- Pivot for a yoke and a cord sheave, one under the other, on the aluminium slider of a prosthetic hand.
- Datum: the slider's lower face. It has a 4.97 mm seat, 4 mm deep, and an M3 thread beyond that.
- Yoke: aluminium, 3 mm thick, with a 5.0 mm bore; next to the slider.
- Sheave: brass, 2.6 mm thick, with a 5.0 mm bore; below the yoke.
- Each needs 0.2 mm of play on both faces, and neither may drop off.
- The cord pulls the sheave sideways with up to 260 N. If the thumb takes the whole pull, the yoke gives no support.
- It must come apart with a hex key.
- Greased; sweat and splashes.
- 30 a year.

A bare M3 screw can't be the pivot. The sheave's middle is 4.7 mm below the slider, so 260 N bends the pivot with 1220 N mm, which would be about 900 MPa in the thread's core.

The load therefore goes through a bush that stands 4 mm deep in the slider's seat. It is 4.95 mm across with a 3.1 mm bore. Its section modulus is 10 mm³, which brings the stress down to about 120 MPa. The screw only keeps it in.

Its length of 10.2 mm under the flange is the sum of seat, yoke, sheave and three gaps of 0.2 mm. Tightening the screw seats the bush and leaves both pieces free. A flange 7.5 mm across and 1.2 mm thick holds the sheave on.

The sheave is brass, so I turn the bush from stainless 303 to avoid brass running on brass. It also stands up to sweat without plating.

CAD program (build123d, mm):

```python
"""Cord bush. The pivot of the yoke, and under that of the running sheave. Its seat in the slider takes the load; the screw only keeps it in."""

from build123d import *

UP = (Align.CENTER, Align.CENTER, Align.MIN)
GAP = 0.2  # side play between pieces that move on each other
PIVOT_SEAT = 5
BUSH_PLAY = 0.05
BUSH_FLANGE_D = 7.5
BUSH_EDGE = 0.15
M3_CLOSE = 3.1
BAR_T = 3
SPIGOT_L, PIVOT_FLANGE_T = 4, 1.2  # the bush stands so deep in the slider's seat; its flange is so thick
SHEAVE_T = 2.6


def flanged_bush(seat, length, flange):
    """Drawn upside down: its plain end is at z = 0 and its flange above, so the slider's lower face lies at z = 4."""
    with BuildPart() as bush:
        Cylinder((seat - BUSH_PLAY) / 2, length, align=UP)
        chamfer(bush.edges().group_by(Axis.Z)[0], BUSH_EDGE)
        with Locations((0, 0, length)):
            Cylinder(BUSH_FLANGE_D / 2, flange, align=UP)
        Cylinder(M3_CLOSE / 2, length + flange, align=UP, mode=Mode.SUBTRACT)
    return bush.part


CORD_BUSH = (PIVOT_SEAT, SPIGOT_L + BAR_T + SHEAVE_T + 3 * GAP, PIVOT_FLANGE_T)

result = flanged_bush(*CORD_BUSH)
```
